- Two posts, 140 mm apart, stand at the back of a tilting sensor head and hold its upper frame.
- Datum: top face of the head plate, at the post's centre line.
- Head plate: one 5.5 mm hole under each post, with an M5 screw from below that reaches 10 mm into it.
- Upper frame: 20 mm square rails lie across the tops of the posts, each held by one M5 screw from above that reaches 10 mm in.
- A scanner stands just ahead of the posts, under the upper frame; its top is at 191 mm and must stay clear.
- A crossbar joins the posts with its axis at 20 mm. Its M5 screws pass sideways through each post.
- With the head fully down on a slope, each foot bends by about 6 N m.
- Used outdoors; two a year.

Stock 20 × 20 mm slotted profile in 6063 does this job with a saw cut, two threads and one hole. It matches the 20 mm rails above.

The length is 196 mm, which carries the upper frame 5 mm clear of the scanner's top.

The profile's 4.2 mm core is already the tapping size for M5, so each end is simply tapped 12 mm deep for its screw. At the foot, 6 N m over half the 20 mm width asks about 600 N of the screw, which a tightened M5 holds.

A 5.5 mm hole crosses the post at 20 mm for the crossbar's screw. Its lower edge is at 17 mm, so it stays clear of the end thread. The saw cuts must be square, because the ends set the posts upright.

CAD program (build123d, mm):

```python
"""Upright."""

from functools import cache
from build123d import *

THICK = 6.35
CLEAR = {2.5: 2.9, 3: 3.4, 4: 4.5, 5: 5.5, 6: 6.6, 8: 9}


def grid(us, vs):
    return [(u, v) for u in us for v in vs]


YOKE_TOP = 61
PROFILE, PROFILE_BORE, PROFILE_SLOT, PROFILE_LIP, PROFILE_TAP, END_TAP = 20, 4.2, 6, 1.8, 12, 6  # 20 x 20, slot 6
FRAME_X, FRAME_Y, UPRIGHT_L = 70, 82, 196
HEAD_Z = YOKE_TOP + THICK
UPRIGHT_Y, CROSS_YS, LOW_CROSS_Z = FRAME_Y - PROFILE / 2, (-70, 50), HEAD_Z + PROFILE
CROSS_L = 2 * FRAME_X - PROFILE
CRADLE_L = 144
CUT = Mode.SUBTRACT


def boss(d, low, high, points=((0, 0),), plane=Plane.XY, mode=Mode.ADD):
    with Locations(*[plane.location * Pos(u, v, (low + high) / 2) for u, v in points]):
        Cylinder(d / 2, high - low, mode=mode)


def drill(plane, points, d, depth):
    boss(d, -depth, 0, points, plane, CUT)


def shape(points, plane=Plane.XY):
    """A polygon; a third number rounds that corner."""
    flat = [p[:2] for p in points]
    turning = sum(a[0] * b[1] - a[1] * b[0] for a, b in zip(flat, flat[1:] + flat[:1]))
    with BuildSketch(plane) as face:
        Polygon(*(flat if turning > 0 else flat[::-1]), align=None)
        for u, v, r in (p for p in points if len(p) > 2):
            fillet(face.vertices().sort_by_distance((u, v, 0))[0], r)
    return face.sketch


def profile_section():
    """The outline of the slotted profile, one side turned four times."""
    edge, mouth, lip = PROFILE / 2, PROFILE_SLOT / 2, PROFILE / 2 - PROFILE_LIP
    half = [(4, 2.9), (6.6, 5.5), (lip, 5.5), (lip, mouth), (edge, mouth), (edge, edge - 0.8)]
    side = [(x, -y) for x, y in half[::-1]] + half
    return [p for k in range(4) for p in ([(x, y), (-y, x), (-x, -y), (y, -x)][k] for x, y in side)]


PROFILES = {  # length, depth of the M5 in each end, cross holes along x, cross holes along y
    "Crossbar": (CROSS_L, (PROFILE_TAP, PROFILE_TAP), [], []),
    "Upright": (UPRIGHT_L, (PROFILE_TAP, PROFILE_TAP), [LOW_CROSS_Z - HEAD_Z], []),
    "Top rail": (2 * FRAME_Y, (END_TAP, 0), [y + FRAME_Y for y in CROSS_YS], [UPRIGHT_Y + FRAME_Y]),
    "Cradle rail": (CRADLE_L, (END_TAP, 0), [], [y + FRAME_Y for y in CROSS_YS])}


def slotted_profile(name):
    length, taps, along_x, along_y = PROFILES[name]
    with BuildPart() as bar:
        with BuildSketch():
            add(shape(profile_section()))
            Circle(PROFILE_BORE / 2, mode=CUT)
        extrude(amount=length)
        for z, way, depth in zip((0, length), (-1, 1), taps):
            if depth:
                drill(Plane((0, 0, z), z_dir=(0, 0, way)), [(0, 0)], 5, depth)
        for plane, zs in ((Plane.YZ, along_x), (Plane.XZ, along_y)):
            if zs:
                drill(plane.offset(PROFILE / 2), grid([0], zs), CLEAR[5], PROFILE)
    return bar.part


@cache
def make_upright():
    return slotted_profile("Upright")


result = make_upright()
```
